A bicycle cassette slides on this sleeve, which drives the wheel through pawls and runs free backward. Positions are from its outer mouth.

- Cassette: nine splines, 34.5 mm over, 32.2 mm root, driving flanks radial; ribs 17° wide, one 7.5°; stops at 35 mm. Lockring 30.5 mm × 24 tpi, 6 mm deep.
- Steel sprockets 1.8 mm thick; 200 N·m.
- Two rows of 25 balls, 3.175 mm, on a 26.18 mm circle at 20.5 and 40.5, bearing at 35° on faces turned away from each other; end play 0.04 mm.
- Four pawls at 90°, from 28.6 to 37.7, pivots at radius 10.8; flat tips 5.8 mm behind them in the driving direction, reaching radius 13.6 raised, 12.5 folded. Take-up within 20°.
- A 28.8 mm cup enters through the mouth.
- Mouth seal: 30.8 mm bead, 7.7 to 8.9.
- Outer seal lip: 32 mm shaft, 38.5 to 39.3.
- Hub floor at 44.5.

Each spline carries 1.33 kN, and a 1.8 mm sprocket touches 1.15 mm of its height: about 640 MPa. That calls for case-hardened steel, 16MnCr5, which also serves for the races and teeth. The blank is cold formed with its teeth, the splines are broached, and the races ground after hardening.

Twenty teeth give 18° of take-up and, being a multiple of four, meet all pawls together. They are 1 mm deep, with crests at 25.4 mm to clear the folded tips. A plain 27.6 mm ridge parts each race from the teeth, outside their roots, so grinding a race never meets a tooth.

The bore is 29.4 mm, which lets the cup in. The ribs run straight into stops 37 mm across and 2.5 mm long. Behind them the skirt is 32 mm, just under the spline root, so the broach runs out over it and the seal gets a plain land. A cone at its end opens the lip. The sleeve ends at 42.5 mm, 2 mm off the hub's floor.

The part in FreeCAD (millimetres):

```python
"""Sleeve."""

import FreeCAD as App
import Part
from FreeCAD import Vector
from math import cos, radians, sin, tan

EDGE = 0.3  # edge break
SLEEVE_X, SLEEVE_L = -61.5, 42.5
SPLINES, SPLINE_D, ROOT_D = 9, 34.5, 32.2
RIB, NARROW_RIB, RIB_SLOPE = 17, 7.5, 1.5  # degrees: a rib's crest, the index rib's, and the sloped idle flank
SPLINE_START, SPLINE_L = 1.5, 35
STOP_D, STOP_L = 37, 2.5
SKIRT_D = 32  # land for the seal, under the spline's root
LOCKRING_D = 30.5
LOCKRING_L = 6
SLEEVE_BORE, TEETH, CREST_D = 29.4, 20, 25.4
RIDGE_D = 27.6  # plain ring between each race and the teeth, outside their roots
PAWL_LEAD = 0.4  # chamfer that gathers the pawls as the sleeve goes on
SLEEVE_SEAL_X = -52.6  # behind the lockring, clear of the cup
BALL_D = 3.175
RACE_R = 1.7
END_PLAY = 0.04
CONTACT, RACE_ARC = 35, 60  # degrees from the radial: where the balls bear, and where the sleeve's races end
OUTER_ROW_X, INNER_ROW_X = -41, -21
RACE_SHIFT = RACE_R - BALL_D / 2  # from a ball's centre to a race's, along the line of contact
RACE_SHIFT_X = RACE_SHIFT * sin(radians(CONTACT))
PAWLS = 4
PAWL_PCD = 21.6
PAWL_L = 6
PAWL_T = 1.5
HEEL_D = 3
TIP_PLAY = 0.1
PAWL_RAISED = 7
TIP_HOOK = 0.25  # the tip's face leans, so that the load draws it into the tooth
PAWL_TIP = [(PAWL_L - TIP_HOOK, -PAWL_T / 2), (PAWL_L, PAWL_T / 2)]
BEAD_H = 0.5
BEAD_GROOVE_W = 1.7
LIP_LEAD, LIP_LEAD_L = 0.6, 1.2  # cone on each shaft that opens the lip
SHELL_TURN = -23
SLEEVE_TURN = 2
TEETH_TURN = SHELL_TURN - SLEEVE_TURN
ORIGIN, AXIS = Vector(0, 0, 0), Vector(0, 0, 1)
PAWL_SEATS = [App.Placement(ORIGIN, App.Rotation(AXIS, 360 / PAWLS * (i + 0.5)))
              * App.Placement(Vector(0, PAWL_PCD / 2, 0), App.Rotation())
              for i in range(PAWLS)]


def rounded(corners):
    """A face from corners (x, y) or (x, y, fillet radius)."""
    points = [Vector(corner[0], 0, corner[1]) for corner in corners]
    edges = []
    last = points[-1]  # a sharp corner
    for i, corner in enumerate(corners):
        point = points[i]
        if len(corner) == 2:
            edges.append(Part.LineSegment(last, point).toShape())
            last = point
            continue
        radius = corner[2]
        back = (points[i - 1] - point).normalize()
        ahead = (points[(i + 1) % len(points)] - point).normalize()
        half = back.getAngle(ahead) / 2
        start = point + back * (radius / tan(half))
        middle = point + (back + ahead).normalize() * (radius / sin(half) - radius)
        end = point + ahead * (radius / tan(half))
        edges.append(Part.LineSegment(last, start).toShape())
        edges.append(Part.Arc(start, middle, end).toShape())
        last = end
    return Part.Face(Part.Wire(edges))


def turned(half_section):
    return rounded(half_section).revolve(ORIGIN, AXIS, 360)


def prism(corners):
    points = [Vector(x, y, 0) for x, y in corners]
    return Part.Face(Part.makePolygon([*points, points[0]])).extrude(Vector(0, 0, SLEEVE_L))


def polar(radius, angle):
    return radius * cos(radians(angle)), radius * sin(radians(angle))


SLEEVE_SEAL_GROOVE = SLEEVE_BORE + 2 * BEAD_H, SLEEVE_SEAL_X - SLEEVE_X - BEAD_GROOVE_W, BEAD_GROOVE_W


def sleeve_race(row_x, side):
    """From the bore toward the teeth: the race, its plain ridge, and the chamfered ends of the teeth."""
    corner = row_x - SLEEVE_X + side * (RACE_R * tan(radians(RACE_ARC / 2)) - RACE_SHIFT_X + END_PLAY / 2)
    ridge = corner + side * (SLEEVE_BORE - RIDGE_D) / 2 / tan(radians(RACE_ARC))
    return [(SLEEVE_BORE / 2, corner, RACE_R), (RIDGE_D / 2, ridge), (RIDGE_D / 2, ridge + side * EDGE),
            (CREST_D / 2, ridge + side * (EDGE + (RIDGE_D - CREST_D) / 2))]


OUTER_RACE, INNER_RACE = sleeve_race(OUTER_ROW_X, 1), sleeve_race(INNER_ROW_X, -1)
SLEEVE_OUTSIDE = [
    (ROOT_D / 2 - EDGE, 0),
    (ROOT_D / 2, EDGE),
    (ROOT_D / 2, SPLINE_START),
    (SPLINE_D / 2, SPLINE_START, EDGE),
    (SPLINE_D / 2, SPLINE_L),
    (STOP_D / 2, SPLINE_L)]
SLEEVE_SKIRT = [
    (SKIRT_D / 2 - LIP_LEAD, SLEEVE_L),
    (SKIRT_D / 2, SLEEVE_L - LIP_LEAD_L),
    (SKIRT_D / 2, SPLINE_L + STOP_L),
    (STOP_D / 2, SPLINE_L + STOP_L)]
SLEEVE_LEAD = [(SLEEVE_BORE / 2 + PAWL_LEAD, SLEEVE_L), (SLEEVE_BORE / 2, SLEEVE_L - 2 * PAWL_LEAD)]


def splines():
    """Ribs with a radial driving flank. The narrow rib and the wide gap ahead of it index the sprockets."""
    top = STOP_D / 2 + 1
    ribs = []
    for i, rib in enumerate([NARROW_RIB, *[RIB] * (SPLINES - 1)]):
        corners = [(0, 0), (top, 0), polar(top, rib), polar(SPLINE_D / 2, rib), polar(ROOT_D / 2, rib + RIB_SLOPE)]
        ribs.append(prism(corners).rotated(ORIGIN, AXIS, 360 / SPLINES * i))
    return Part.makeCylinder(ROOT_D / 2, SLEEVE_L).multiFuse(ribs).removeSplitter()


def ratchet():
    """The hole through the teeth. Steep faces lie flat on the tips of raised pawls, and ramps clear their backs."""
    raised = (PAWL_SEATS[0] * App.Placement(ORIGIN, App.Rotation(AXIS, PAWL_RAISED))
              * App.Placement(Vector(TIP_PLAY * TIP_HOOK / PAWL_T, TIP_PLAY, 0), App.Rotation()))
    notch = prism([*PAWL_TIP, (0, HEEL_D / 2)])
    notch.Placement = raised
    notches = [notch.rotated(ORIGIN, AXIS, TEETH_TURN + 360 / TEETH * i) for i in range(TEETH)]
    return Part.makeCylinder(CREST_D / 2, SLEEVE_L).multiFuse(notches)


diameter, start, width = SLEEVE_SEAL_GROOVE
seal_groove = Part.makeCylinder(diameter / 2, width, Vector(0, 0, start))

result = (
    turned([*SLEEVE_OUTSIDE, *SLEEVE_SKIRT[::-1], *SLEEVE_LEAD, *INNER_RACE, *OUTER_RACE[::-1],
            (SLEEVE_BORE / 2, LOCKRING_L), (LOCKRING_D / 2, LOCKRING_L), (LOCKRING_D / 2, 0)])
    .common(splines())
    .cut(ratchet())
    .cut(seal_groove)
)
Part.show(result)
```
